A diesel tank, 220 x 240 outside with 3 mm walls, needs its lid. From the tank's middle, with x along the 220, a filler neck stands at x -59, y -10, where it meets an opening in the roof above; it is 60 in diameter with a 56 spigot. The fuel return comes in at x 50, y -60, through a boss 32 in diameter with a 23.6 spigot. Crews knock the neck with nozzles and cans when they fill up. The tank is vented, so pressure is slight, but the joints must stay tight under vibration. One per vehicle makes 60 a year.

Since the tank is vented, the lid carries little but the neck. I take 3 mm S235, the same thickness as the walls, so both sides of each weld heat alike.

It is a flat laser-cut plate of 228 x 248. The 4 mm that stands out all round gives the walls a fillet weld from outside, and forgives a tank that is a little out of square. Turned-down edges would stiffen it, but they would need four bends and closed corners for no gain here.

The neck's hole is 56.4 and the return's 24, each 0.4 over its spigot, so both pieces place themselves before welding. The neck's edge stays 18 from the tank's wall, enough for a weld all round. The corners have a radius of 4, and the lid is powder coated with the finished tank.

CAD program (FreeCAD, mm):

```python
"""Fuel tank top."""

import FreeCAD as App
import Part
from FreeCAD import Vector

FUEL_FILLER = (176, 900)
TANK_T = 3
BOSS = (32, 24)
NECK_D = 60
FUEL_TANK = (220, 240, 515)
FUEL_AT = (235, 910)
FUEL_TOP = [(FUEL_FILLER[0] - FUEL_AT[0], FUEL_FILLER[1] - FUEL_AT[1]), (50, -60)]  # filler and return


def make_tank_top(size, filler, port, hole):
    length, width = size[0] + 8, size[1] + 8
    top = Part.makeBox(length, width, TANK_T, Vector(-length / 2, -width / 2, 0))
    top = top.makeFillet(4, [e for e in top.Edges if e.BoundBox.ZLength > TANK_T / 2])
    filler_hole = Part.makeCylinder((NECK_D - 3.6) / 2, TANK_T + 2, Vector(*filler, -1))
    port_hole = Part.makeCylinder(hole / 2, TANK_T + 2, Vector(*port, -1))
    return top.cut([filler_hole, port_hole])


result = make_tank_top(FUEL_TANK, *FUEL_TOP, BOSS[1])
Part.show(result)
```
